- Cantilever that carries a linear motor axis out from a carriage; 20 a year, indoors.
- Datum: root face x 0; guide centreline y 0, up; magnet face, depth behind it.
- Root, as y/depth: M10 screws at 75/17, 69/47, −50/17, −50/57; 6 mm pins at 73/32, −50/37, the second a diamond pin.
- Rails: 15 wide, 636 long, y ±60, seated 2 deep, M4 at 60. The lower one is wedged down by 11 mm strips with 30° flanks, M3 at 60.
- Magnet plates: 80 wide, x 5 to 629, M5 at 48 × 70.
- Scale tape: 8 wide, y 89.
- Stop lugs: 24 × 20, from x 641, y ±60, M8; 5 kN outward on each.
- Tray bars: 40 wide, x 138 and 328, top at y −63, M5 at depths 26 and 41.
- Load: 32.5 kg up to x 528, with 10 m/s² sideways.
- Earth: bonded through the screwed seats and threads.

Stiffness for little moving mass decides this piece. It is milled from 6061-T6 and anodised, 671 mm long and 175 mm high. The screwed seats, the root face among them, and the threads are masked from the anodising, which would cut the arm off from earth. Bending falls off toward the tip, so the depth tapers from 75 to 28 mm.

Three pockets in the back leave a 21 mm wall behind the magnets, with 12 mm ribs between them. Even that wall alone, 175 mm high, would sag only about 0.02 mm under 319 N at 528 mm. Sideways is the weak way: 10 m/s² makes 325 N, under which the wall alone would bend 1.7 mm. The deep rims above and below the pockets hold that to about 0.1 mm. The back is cut first, and the rail face in a second clamping after the metal has settled.

The lower rail has a shoulder beneath it and a wedge groove above. The upper rail's seat is 17 mm wide, so that rail can align itself.

Each stop lug stands in a pocket 7 mm deep with 6 mm of metal beyond it, so the blow goes into the pocket's wall as well as the screw. Notches in the underside take the tray bars.

The model, in FreeCAD:

```python
"""Arm."""

import math
import FreeCAD as App
import Part
from FreeCAD import Vector

PITCH = {3: 0.5, 4: 0.7, 5: 0.8, 6: 1, 8: 1.25, 10: 1.5}
TAP_DRILL = {3: 2.5, 4: 3.3, 5: 4.2, 6: 5, 8: 6.8, 10: 8.5}
DOWEL_SLIP = 0.02
REAMING = 0.15
COLUMN_X = 150
RAIL_15 = dict(width=15, pitch=60, end=36, head=7.5)
RAIL_SINK = 2
RAIL_GROOVE = 17
WEDGE_W = 11
WEDGE_T = 6
WEDGE_ANGLE = 30
WEDGE_HOLE = 4.2
WEDGE_ROOM = 0.5
WEDGE_PITCH, WEDGE_FLOOR = 5 * RAIL_15["pitch"], WEDGE_T + 1
TRACK_PITCH = 48
TRACK_ROWS = 70
PLATE_L = 4 * TRACK_PITCH
LONG_PLATE_L = 5 * TRACK_PITCH
BEAM_D = 140
BEAM_FACE = COLUMN_X + BEAM_D / 2
X_CARRIAGE = dict(front=52)
Y_STROKE = 415
Y_RAIL, Y_RAIL_L, Y_RAILS, Y_RAIL_X, Y_WEDGE_X = {**RAIL_15, "end": 40}, 636, 120, 321, 319
Y_TRACK_X = 5
Y_CARRIAGE = dict(length=196, buffer_h=15)
STOP_L = 24
STOP_W = 20
STOP_R = 4
STOP_SCREW_X = 10
STOP_SEAT, STOP_WALL, STOP_PLAY = WEDGE_FLOOR, 6, 0.1  # each lug stands in a closed pocket, against its outer wall
STOP_X = Y_STROKE + Y_CARRIAGE["length"] + 2 * Y_CARRIAGE["buffer_h"]
ARM_L = STOP_X + STOP_L + STOP_WALL
ARM_Y, ARM_TOP, ARM_BOTTOM, ARM_ROOT_D, ARM_TIP_D = 615, 99, -76, 75, 28
ARM_X, ARM_TIP_CUT, ARM_RIDGE, ARM_EDGE = BEAM_FACE + X_CARRIAGE["front"], (55, 28), 35, 5
ARM_FACETS, ARM_FACET_D = (18, 12), 21  # at the tip's upper and lower back corner
ARM_POCKETS, ARM_POCKET_Y, ARM_WALL = [(38, 178), (190, 330), (342, 482)], (-46, 50), 21
ARM_BOLTS = [(75, -17), (69, -47), (-50, -17), (-50, -57)]
ARM_DOWELS = [(73, -32), (-50, -37)]
BAR_XS = (410, 600)
BAR_W = 40
BAR_HOLES = (641, 656)
BAR_NOTCH, BAR_NOTCH_R, BAR_NOTCH_WALL = 13, 6.5, 16  # bars and screw heads are let into the arm's underside
PX = Vector(1, 0, 0)
PY = Vector(0, 1, 0)
PZ = Vector(0, 0, 1)
MZ = Vector(0, 0, -1)


def row(count, pitch, middle=0):
    return [middle + pitch * (k - (count - 1) / 2) for k in range(count)]


def drilled(shape, points, way, d, depth):
    """Holes that start at the points and run along the way."""
    return shape.cut([Part.makeCylinder(d / 2, depth, point, way) for point in points])


def tapped(shape, points, way, size, depth):
    """A blind thread, drilled three pitches deeper."""
    shape = drilled(shape, points, way, size, depth)
    return drilled(shape, points, way, TAP_DRILL[size], depth + 3 * PITCH[size])


def reamed(shape, points, way, d, depth):
    shape = drilled(shape, points, way, d, depth)
    return drilled(shape, points, way, round(d, 1) - REAMING, depth + 1)


def prism(corners, along):
    """A polygon, extruded along a vector."""
    return Part.Face(Part.makePolygon(corners + corners[:1])).extrude(along)


def box(xs, ys, zs, radius):
    """A box with rounded upright edges."""
    block = Part.makeBox(xs[1] - xs[0], ys[1] - ys[0], zs[1] - zs[0], Vector(xs[0], ys[0], zs[0]))
    return block.makeFillet(radius, [e for e in block.Edges if abs(e.Curve.Direction.z) > 0.5])


def span(width, middle=0):
    return middle - width / 2, middle + width / 2


def facet(shape, a, b, c, inside):
    """Cuts a corner off along the plane through three points; what stays is on the side of the fourth."""
    normal = (b - a).cross(c - a)
    normal = normal * math.copysign(1, normal.dot(a - inside))
    size = 4 * ARM_L
    beyond = Part.makeBox(size, size, size, Vector(-size / 2, -size / 2, 0))
    return shape.cut(beyond.transformed(App.Placement(a, App.Rotation(PZ, normal)).toMatrix()))


def rail_holes(rail, length):
    return [rail["end"] + k * rail["pitch"] - length / 2 for k in range(int((length - rail["end"] - rail["head"]) // rail["pitch"]) + 1)]


def plate_holes(length, middle):
    return [Vector(x, y, 0) for x in row(length // TRACK_PITCH, TRACK_PITCH, middle) for y in span(TRACK_ROWS)]


Y_RAIL_HOLES = [Vector(Y_RAIL_X + x, y, -RAIL_SINK) for y in span(Y_RAILS) for x in rail_holes(Y_RAIL, Y_RAIL_L)]
Y_WEDGE_HOLES = [Vector(x, (RAIL_15["width"] - Y_RAILS) / 2 + WEDGE_HOLE, -WEDGE_FLOOR)
                 for middle in row(2, WEDGE_PITCH, Y_WEDGE_X) for x in row(5, RAIL_15["pitch"], middle)]
Y_TRACK_HOLES = [hole for x in row(2, PLATE_L, Y_TRACK_X + PLATE_L) for hole in plate_holes(PLATE_L, x)]
Y_TRACK_HOLES += plate_holes(LONG_PLATE_L, Y_TRACK_X + 2 * PLATE_L + LONG_PLATE_L / 2)
STOPS = [Vector(STOP_X + STOP_SCREW_X, y, -STOP_SEAT) for y in span(Y_RAILS)]
ARM_BOLT_HOLES, ARM_DOWEL_HOLES = ([Vector(0, y, z) for y, z in holes] for holes in (ARM_BOLTS, ARM_DOWELS))
BAR_SEATS = [Vector(x - ARM_X, ARM_BOTTOM + BAR_NOTCH, ARM_Y - y) for x in BAR_XS for y in BAR_HOLES]


def rail_grooves(rails):
    """The face's outline from the lower to the upper rail, as (y, z): the datum shoulder, its seat, the wedge's groove, and the upper rail's wider seat."""
    (shoulder, inner), (low, high) = span(RAIL_15["width"], -rails / 2), span(RAIL_GROOVE, rails / 2)
    return [(shoulder, 0), (shoulder, -RAIL_SINK), (inner - WEDGE_ROOM, -RAIL_SINK), (inner - WEDGE_ROOM, -WEDGE_FLOOR),
            (inner + WEDGE_W - WEDGE_FLOOR * math.tan(math.radians(WEDGE_ANGLE)), -WEDGE_FLOOR), (inner + WEDGE_W, 0),
            (low, 0), (low, -RAIL_SINK), (high, -RAIL_SINK), (high, 0)]


outline = [(ARM_BOTTOM, -ARM_EDGE), (ARM_BOTTOM + ARM_EDGE, 0), *rail_grooves(Y_RAILS), (ARM_TOP, 0), (ARM_TOP, -ARM_RIDGE),
           (ARM_TOP - ARM_ROOT_D + ARM_RIDGE, -ARM_ROOT_D), (ARM_BOTTOM, -ARM_ROOT_D)]
arm = prism([Vector(0, y, z) for y, z in outline], PX * ARM_L)
arm = arm.cut(prism([Vector(x, -2 * ARM_TOP, z) for x, z in ((0, -ARM_ROOT_D), (ARM_L, -ARM_TIP_D), (ARM_L, -ARM_ROOT_D))],
                    PY * (4 * ARM_TOP)))
arm = arm.cut(prism([Vector(ARM_L - ARM_TIP_CUT[0], ARM_TOP, 0), Vector(ARM_L, ARM_TOP - ARM_TIP_CUT[1], 0), Vector(ARM_L, ARM_TOP, 0)],
                    MZ * ARM_ROOT_D))
run, back = ARM_TIP_CUT[0], -ARM_TIP_D - (ARM_ROOT_D - ARM_TIP_D) * ARM_TIP_CUT[0] / ARM_L
for edge, corner, inward in ((ARM_TOP, ARM_TOP - ARM_TIP_CUT[1], -ARM_FACETS[0]), (ARM_BOTTOM, ARM_BOTTOM, ARM_FACETS[1])):
    arm = facet(arm, Vector(ARM_L, corner, ARM_FACET_D - ARM_TIP_D), Vector(ARM_L, corner + inward, -ARM_TIP_D),
                Vector(ARM_L - run, edge, back), Vector(0, 0, 0))
for xs in ARM_POCKETS:
    arm = arm.cut(box(xs, ARM_POCKET_Y, (-ARM_ROOT_D, -ARM_WALL), 12))
for x in BAR_XS:
    arm = arm.cut(box(span(BAR_W + 2 * BAR_NOTCH_R + 1, x - ARM_X), span(2 * BAR_NOTCH, ARM_BOTTOM),
                      (-ARM_ROOT_D, -BAR_NOTCH_WALL), BAR_NOTCH_R))
for y in span(Y_RAILS):  # pockets of the stop lugs
    arm = arm.cut(box((STOP_X - STOP_PLAY, STOP_X + STOP_L), span(STOP_W + STOP_PLAY, y), (-STOP_SEAT, 0), STOP_R - 0.5))
arm = tapped(arm, Y_RAIL_HOLES, MZ, 4, 10)
arm = tapped(arm, Y_WEDGE_HOLES, MZ, 3, 8)
arm = tapped(arm, Y_TRACK_HOLES, MZ, 5, 12)
arm = tapped(arm, STOPS, MZ, 8, 16)
arm = tapped(arm, ARM_BOLT_HOLES, PX, 10, 23.5)
arm = reamed(arm, ARM_DOWEL_HOLES, PX, 6 + DOWEL_SLIP, 10)
arm = tapped(arm, BAR_SEATS, PY, 5, 10)

result = arm.removeSplitter()
Part.show(result)
```
